You have the front half (y < 0) of the core that spins inside a ball toy; x, y, z start at the ball's centre, z along the spin axis. The back half meets it at y = 0.

- Screws 2 x 8 enter 5.5 mm from behind, at (x, z) = (±10, 21.6) and (±8.7, -21.6).
- Motor at x = 14.5: bosses 6.15 mm across at z = -12.5 to -14.2, and 9.9 at 12.5 to 14.8.
- A weight glued to the motor, its front flat at y = -17.8, with a light strip and 2 mm foam pads on that flat.
- On the axis: flanged bushes, 11 mm outside at z = -24 to -19 and 6 mm at -15.7 to -13.2; a 5.92 mm plunger from z = 18.2 up, its 7.92 flange (1.2 mm land) below, sliding 1.5 mm up and 0.5 down.
- Board face at y = -6.5, on 2 mm pegs at (-9.5, 16.7) and (-15.8, -14.6).
- USB-C socket, 36 degrees above -x; 7 mm button at (-2.5, 11.5); a sounder.

The shell's dome has radius 27.8, its neck 26. LEDs shine out. Drops put 480 N on each pivot, at z = ±26. 60,000 a year.

LEDs inside call for a translucent plastic; ABS also takes thread-forming screws. Parting the core through its axis makes every seat a half-bore, so parts lie in and a two-plate mould without slides does the job. The slot and holes are drafted along the pull.

Walls are 1.5 mm. The outside stays within radius 26.8, and within 25 about the axis, so it clears dome and neck by 1 mm. Bulkheads hold the motor by its bosses. The bush seats are 0.03 mm tight, so the screws pinch them.

The plunger's bore is 6.08 mm. It overhangs, so 480 N on its end puts about 950 N on 4.3 mm of bore, or 37 MPa, and about 460 N on the flange's land, or 49 MPa. That is at ABS's limit and needs a drop test.

Four bosses have 1.5 mm pilot holes, 7 deep. Two hollow posts take the board's pegs. Slot, button hole and seven sound holes pierce the wall.

The part in CadQuery (millimetres):

```python
"""Housing front."""

from math import cos, pi, radians, sin, tan
import cadquery as cq

DRAFT = 0.5
LEAD_IN = 0.3
LINER_R, LINER_WALL = 30, 2.2
ROOM_R = LINER_R - LINER_WALL
MODULE = 0.5
PINION_TEETH = 12
WHEEL_TEETH = 46
SHIFT = 0.3
MOTOR_X = MODULE * (PINION_TEETH + WHEEL_TEETH) / 2
MOTOR_D = 20.1
MOTOR_FLATS = 15.1
MOTOR_CORNER = 1.5
MOTOR_L = 25
FRONT_BOSS, REAR_BOSS = (6.15, 1.7), (9.9, 2.3)  # diameter and height, can size 130
PINION_D = MODULE * (PINION_TEETH + 2 + 2 * SHIFT)
HUB_BUSH, AXLE_BUSH, BUSH_FLANGE = (8, 11, 5), (3, 6, 2.5), 1  # bore, outside, length; each flange is 1 high and 1 thick
WEIGHT_HALF_W = 17.8
PAD, PAD_AT = (7, 6, 2), (8, 7.5)  # EVA, two on each flat of the weight, squeezed by a quarter
PLUNGER_D, PLUNGER_PLAY, FLANGE_D, FLANGE_T = 6, 0.08, 8, 1.5  # shank and flange both bear in the housing
SEAT_Z = 16.2
STROKE, OVERTRAVEL = 1.5, 0.5
FLANGE_Z = SEAT_Z + OVERTRAVEL
CORE_R = ROOM_R - 1
CORE_SWEEP, CORE_HALF_H, CORE_HALF_T, WALL = 25, 24, 20.8, 1.5
RIB = 1.1
BULKHEAD_Z = MOTOR_L / 2 + 0.1
SLEEVE_R, HUB_SEAT_R = 5.3, 7  # outsides of the tubes round the plunger and the hub's bush
HUB_SEAT_Z = HUB_BUSH[2] - BUSH_FLANGE - CORE_HALF_H
AXLE_SEAT_R, AXLE_BUSH_SUNK = 5, 0.6  # bush and axle end below the bulkhead's face, which keeps the cell off them
AXLE_SEAT_Z = BUSH_FLANGE - AXLE_BUSH[2] - AXLE_BUSH_SUNK - BULKHEAD_Z
PARTITION_X = 2.25
BOARD_STOP_Z = -4
WEIGHT_STOP_Z, WEIGHT_STOP_GAP = 3.3, 0.15  # ribs beside the light strip, on which the weight lands in a fall
LIP_INSET, LIP_T, LIP_H, LIP_PLAY = 1.05, 0.95, 1.0, 0.06
LIP_RUNS = [(-1, -17, 8), (1, -9.5, -3), (1, 3, 9.5), (1, 15.5, 18.5)]  # side
SCREWS = [(-10, 21.6), (10, 21.6), (-8.7, -21.6), (8.7, -21.6)]
SCREW_D = 2
PILOT_L = 7
BOSS_R = 2.1
PEGS, PEG_D, PEG_HOLE, PEG_ROOM, POST_R = [(-9.5, 16.7), (-15.8, -14.6)], 2, 2.2, 9, 2.05
SOUND_HOLES_AT = (-9, -7)
BOARD_Y, BOARD_T = -5.5, 1.0  # its back face
BOARD_FACE = BOARD_Y - BOARD_T
USB_ANGLE = 36
USB_FLAT = 25.7
USB_EDGE = 24.3
USB_W = 8.94
BUTTON_AT = (-2.5, 11.5)
CAP_D = 7


def motor_can(grow=0.0):
    section = (
        cq.Sketch()
        .circle(MOTOR_D / 2 + grow)
        .rect(MOTOR_FLATS + 2 * grow, 2 * MOTOR_D, mode="i")
        .vertices()
        .fillet(MOTOR_CORNER + grow)
    )
    return (
        cq.Workplane("XY", origin=(0, 0, -MOTOR_L / 2 - grow))
        .placeSketch(section)
        .extrude(MOTOR_L + 2 * grow)
        .faces("|Z")
        .edges()
        .fillet(1 + grow)
    )


def usb_plane(distance):
    """Square to the USB socket's mouth: z points out of it, y toward the back half."""
    out = cq.Vector(-cos(radians(USB_ANGLE)), 0, sin(radians(USB_ANGLE)))
    return cq.Plane(origin=out * distance, xDir=cq.Vector(0, 1, 0).cross(out), normal=out)


def core_form(inset=0.0):
    """The front half of the core as a solid, inset from its outside: a box whose corners the ball cuts off."""
    r, sweep_r, half_h = CORE_R - inset, CORE_SWEEP - inset, CORE_HALF_H - inset
    outline = (
        cq.Sketch()
        .circle(r)
        .push([(sweep_r / 2, 0)])
        .rect(sweep_r, 4 * r, mode="i")
        .reset()
        .vertices(">X")
        .fillet(8 - inset)
    )

    def usb_flat_x(z):
        return (z * sin(radians(USB_ANGLE)) - (USB_FLAT - inset)) / cos(radians(USB_ANGLE))

    block = (
        cq.Workplane("XZ")
        .polyline([(2 * r, -half_h), (2 * r, half_h), (usb_flat_x(half_h), half_h), (usb_flat_x(-half_h), -half_h)])
        .close()
        .extrude(CORE_HALF_T - inset, taper=1)
    )
    return (
        cq.Workplane("XZ")
        .placeSketch(outline)
        .revolve(180, (0, 0), (0, -1))
        .intersect(block, clean=True)
        .faces("<Y")
        .edges()
        .fillet(2.5 - inset)
    )


def rib(x0, x1, z0, z1, tip=0.0):
    """A drafted rib that stands on the half's flat; its top lies at depth tip."""
    depth = CORE_HALF_T - tip
    grow = 2 * depth * tan(radians(DRAFT + 0.05))
    return (
        cq.Workplane("ZX", origin=((x0 + x1) / 2, -CORE_HALF_T, (z0 + z1) / 2))
        .rect(abs(z1 - z0) + grow, abs(x1 - x0) + grow)
        .extrude(depth, taper=DRAFT + 0.05)
    )


def pin(at, r, start, end, draft=DRAFT + 0.05):
    """A drafted round pin across the core, of radius r at depth start and wider toward depth end."""
    way = -1 if end > start else 1
    length = abs(end - start)
    cone = cq.Solid.makeCone(
        r, r + length * tan(radians(draft)), length, cq.Vector(at[0], -start, at[1]), cq.Vector(0, way, 0)
    )
    return cq.Workplane(obj=cone)


def pivot_tubes():
    """Outside radius, inner end and pole of the plunger's sleeve and of the hub's seat."""
    return [(SLEEVE_R, SEAT_Z + 0.05, 1), (HUB_SEAT_R, HUB_SEAT_Z, -1)]


def pivot_channels():
    """Core the two pivot blocks out from the outside: each leaves a half tube on a stiff channel."""
    return [
        rib(WALL - r, r - WALL, z + pole * WALL, pole * CORE_R, 2).cut(cq.Workplane().cylinder(4 * CORE_R, r))
        for r, z, pole in pivot_tubes()
    ]


def half_bore(x, d, z0, z1):
    """A bore along z that the halves share, with a lead-in at each edge of the parting."""
    r = d / 2
    return (
        cq.Workplane("XY", origin=(x, 0, z0))
        .circle(r)
        .extrude(z1 - z0)
        .polyline([(r + LEAD_IN, 0), (r - 0.4, 1), (0.4 - r, 1), (-r - LEAD_IN, 0), (0.4 - r, -1), (r - 0.4, -1)])
        .close()
        .extrude(z1 - z0)
    )


def post_hollows():
    """Core the front half's two board posts out from the outside, up to the holes of the pegs."""
    return [pin(at, PEG_D / 2, PEG_ROOM, CORE_HALF_T) for at in PEGS]


def usb_slot(width, y0, y1, inner, outer):
    """A drafted slot for the USB socket between the depths y0 and y1."""
    lean = abs(y1 - y0) * tan(radians(3))
    return (
        cq.Workplane(usb_plane(inner))
        .polyline([(-width / 2 - lean, y0), (-width / 2, y1), (width / 2, y1), (width / 2 + lean, y0)])
        .close()
        .extrude(outer - inner)
    )


def wall_openings():
    """What passes through the wall from inside: the hub's bush and the plunger, the socket, the button and the sound holes."""
    spots = [(0, 0)] + [(3 * cos(n * pi / 3), 3 * sin(n * pi / 3)) for n in range(6)]
    openings = [
        half_bore(0, HUB_BUSH[1] - 0.03, -CORE_HALF_H - 2, HUB_SEAT_Z),
        half_bore(0, PLUNGER_D + PLUNGER_PLAY, SEAT_Z, CORE_HALF_H + 2),
        usb_slot(USB_W + 0.6, 0, BOARD_Y - 0.15, USB_EDGE - 2, CORE_R + 1),
        pin(BUTTON_AT, CAP_D / 2 + 0.3, CORE_HALF_T, CORE_HALF_T - 2 * WALL, 1),
    ]
    openings += [
        pin((SOUND_HOLES_AT[0] + x, SOUND_HOLES_AT[1] + z), 0.7, CORE_HALF_T, CORE_HALF_T - 2 * WALL, 1)
        for x, z in spots
    ]
    return openings


def lip(play):
    """The tongue on the back half's rim, along both sides; with play, the rebate for it in the front half."""
    start, height = -LIP_H - 2 * play, LIP_H + 6
    inside = LIP_INSET + LIP_T + play

    def rim(inset, y):
        return core_form(inset).faces(">Y").val().outerWire().translate(cq.Vector(0, y, 0))

    outer = cq.Solid.extrudeLinear(rim(LIP_INSET - play, start), [], cq.Vector(0, height, 0))
    inner = cq.Solid.makeLoft(
        [rim(inside, start), rim(inside + height * tan(radians(1.5)), start + height)], True
    )
    runs = cq.Workplane("XZ")
    for x, z0, z1 in LIP_RUNS:
        runs = runs.moveTo(x * CORE_SWEEP, (z0 + z1) / 2).rect(CORE_SWEEP, z1 - z0 + 2 * play)
    return cq.Workplane(obj=outer).cut(inner).intersect(runs.extrude(8, both=True))


def housing_shell():
    """The wall of the half, eased at the motor's corners and round the pinion."""
    pinion_room = (
        cq.Workplane("XY", origin=(-MOTOR_X, 0, -BULKHEAD_Z - WALL - 0.5))
        .circle(PINION_D / 2 + 0.6)
        .extrude(-8)
        .intersect(cq.Workplane().sphere(CORE_R - WALL + 0.45))
        .rotate((0, 0, 0), (0, 0, 1), 180)
    )
    return (
        core_form()
        .cut(core_form(WALL))
        .cut(motor_can(0.12).translate((MOTOR_X, 0, 0)))
        .cut(pinion_room)
    )


def housing_ribs():
    """Bulkheads, pivot blocks, stops of motor and weight, and board posts."""
    board = -BOARD_FACE + 0.1  # depth at which this half meets the board
    ribs = (
        rib(-AXLE_SEAT_R, CORE_R, -BULKHEAD_Z - WALL, -BULKHEAD_Z)
        .union(rib(-AXLE_SEAT_R, AXLE_SEAT_R, AXLE_SEAT_Z, -BULKHEAD_Z))
        .union(rib(MOTOR_X - REAR_BOSS[0] / 2 + 0.6, CORE_R, BULKHEAD_Z, BULKHEAD_Z + WALL))
    )
    for r, z, pole in pivot_tubes():
        ribs = ribs.union(rib(-r, r, z, pole * CORE_HALF_H))
    for pole in (-1, 1):
        ribs = ribs.union(
            rib(MOTOR_X + MOTOR_FLATS / 2 + 0.3, CORE_R, pole * 5 - RIB / 2, pole * 5 + RIB / 2, 0.5)
        ).union(
            rib(
                PAD_AT[0] - PAD[0] / 2,
                PAD_AT[0] + PAD[0] / 2,
                pole * WEIGHT_STOP_Z - RIB / 2,
                pole * WEIGHT_STOP_Z + RIB / 2,
                WEIGHT_HALF_W + WEIGHT_STOP_GAP,
            )
        )
    for at in PEGS:
        ribs = ribs.union(pin(at, POST_R, board, CORE_HALF_T, 0.6))
    return ribs


def seats():
    """What both halves share inside: the motor's bosses, the axle's bush, and the rooms of the three flanges. The screws pinch each bush by 0.03."""
    under = -BULKHEAD_Z - WALL
    return [
        half_bore(MOTOR_X, FRONT_BOSS[0] + 0.04, under - 0.3, 0.3 - BULKHEAD_Z),
        half_bore(MOTOR_X, REAR_BOSS[0] + 0.1, BULKHEAD_Z - 0.3, BULKHEAD_Z + WALL + 0.3),
        half_bore(0, AXLE_BUSH[1] - 0.03, AXLE_SEAT_Z, -BULKHEAD_Z + 0.06),
        half_bore(0, AXLE_BUSH[1] + 2 * BUSH_FLANGE + 0.4, AXLE_SEAT_Z - 0.5, AXLE_SEAT_Z),
        half_bore(0, HUB_BUSH[1] + 2 * BUSH_FLANGE + 0.4, HUB_SEAT_Z, HUB_SEAT_Z + 2),
        half_bore(0, FLANGE_D + PLUNGER_PLAY, SEAT_Z, FLANGE_Z + FLANGE_T + STROKE),
    ]


def within_wall():
    """The room that ribs may fill: into the wall."""
    return core_form(0.6)


def make_housing_front():
    half = housing_ribs()
    for at in SCREWS:
        half = half.union(pin(at, BOSS_R, 0, CORE_HALF_T))
    # ties the upper post to its screw boss
    half = half.union(rib(PEGS[0][0] - RIB, PEGS[0][0], PEGS[0][1], SCREWS[0][1], 0.2 - BOARD_FACE))
    # stiffens the bulkhead and holds the board's edge
    half = half.union(rib(PARTITION_X, PARTITION_X + RIB, -BULKHEAD_Z - 1, BOARD_STOP_Z, 0.1 - BOARD_FACE))
    half = half.intersect(within_wall()).union(housing_shell())
    for opening in seats() + wall_openings():
        half = half.cut(opening)
    half = half.cut(lip(LIP_PLAY))
    # room for the board's tongue
    half = half.cut(
        usb_slot(USB_W + 2.3, 0, BOARD_FACE - 0.15, USB_EDGE - 3, USB_EDGE + 0.12).intersect(core_form(0.95))
    )
    for at in SCREWS:  # pilot holes with a lead-in
        half = half.cut(pin(at, 0.39 * SCREW_D - 0.03, PILOT_L, 0)).cut(pin(at, 0.8, 0.4, 0, 35))
    peg_holes = [pin(at, PEG_HOLE / 2, PEG_ROOM, -BOARD_FACE) for at in PEGS]
    for hollow in peg_holes + post_hollows() + pivot_channels():
        half = half.cut(hollow)
    return half


result = make_housing_front()
```
